The upper drawer of our vanity unit is U-shaped, to pass round the drain trap. This wall is the left flank of the recess. One per unit, 4,000 a year.

Datum: its lower front corner. On the right it faces the pipes; on the left, the drawer's contents. A 15 thick cross wall closes the recess at the front. It butts against the pipe side, its front face at 0. A 15 thick back wall butts against the contents side, its rear face at 259. Both are held by 6 x 30 dowels at heights 31 and 95. The 9 floor comes from the contents side, underside at 10, and reaches up to 5.5 in. Finished height is 110, including a 1 mm trim strip on top. The thickness may be 15 at most, or the recess gets too narrow.

It helps carry a floor loaded with 200 N, and may be dripped on.

Two walls meet this one from opposite sides and at opposite ends, and that decides its holes. The back wall's two dowels enter the contents side 7.5 from the rear end. The cross wall's two enter the pipe side 7.5 from the front end. All are 6 mm and 10 deep, which leaves 5 of board. Because the pairs are 244 apart, they can't run into each other.

The wall is 15 mm faced, moisture-resistant MDF, 259 x 109 before the trim strip. Drips would get in at its raw edges first, so the strip covers the top one and the others are varnished. The router cuts the outline, the groove and the contents side's holes; the pipe side's holes are bored on a jig, so the board needn't be turned over on the router.

The floor's groove is only on the contents side. It is 9.5 high and 6 deep, and runs the full length, so the floor can be slid in along it during assembly. The 9 left behind the groove keeps the lower strip firmly joined to the rest.

The model, in CadQuery:

```python
"""Left notch side, lying flat with its contents side up, on z = 0.

x runs toward the drawer's front from the middle of the length, so the front end is at x = 129.5; y runs up from the lower edge.
"""

import cadquery as cq

WIDTH = 600
BAND = 1
DEPTH = 435
BOX_DOWEL = (6, 10, 22)
GRID = 32  # cabinet makers' hole pitch
BUFFER_H = 2
WALL = 15
BOX_L = 366
BOX_H = 110
BOX_FRONT = -DEPTH - BUFFER_H
BOX_REAR = BOX_FRONT + BOX_L
BOX_DOWELS = (31, 31 + 2 * GRID)
GROOVE_Z = 10
GROOVE_W = 9.5
GROOVE_DEEP = 6
NOTCH_Y = -315
NOTCH_L = BOX_REAR - NOTCH_Y + WALL
FLAT = (True, False, False)  # a board lies with its worked face on z = 0 and its lower edge on y = 0
NOTCH_DOWELS = [((NOTCH_L - WALL) / 2, z) for z in BOX_DOWELS]


def grooved(board):
    """A box wall with the groove for the drawer's bottom."""
    groove = cq.Workplane("XY", origin=(0, GROOVE_Z, -GROOVE_DEEP)).box(
        WIDTH, GROOVE_W, GROOVE_DEEP, centered=FLAT
    )
    return board.cut(groove)


def make_right_notch_side():
    side = cq.Workplane("XY", origin=(0, 0, -WALL)).box(
        NOTCH_L, BOX_H - BAND, WALL, centered=FLAT
    )
    front_holes = (
        cq.Workplane("XY")
        .pushPoints(NOTCH_DOWELS)
        .circle(BOX_DOWEL[0] / 2)
        .extrude(-BOX_DOWEL[1])
    )
    back_holes = (
        cq.Workplane("XY", origin=(0, 0, -WALL))
        .pushPoints([(-x, y) for x, y in NOTCH_DOWELS])
        .circle(BOX_DOWEL[0] / 2)
        .extrude(BOX_DOWEL[1])
    )
    return grooved(side.cut(front_holes).cut(back_holes))


result = make_right_notch_side().mirror("YZ")
```
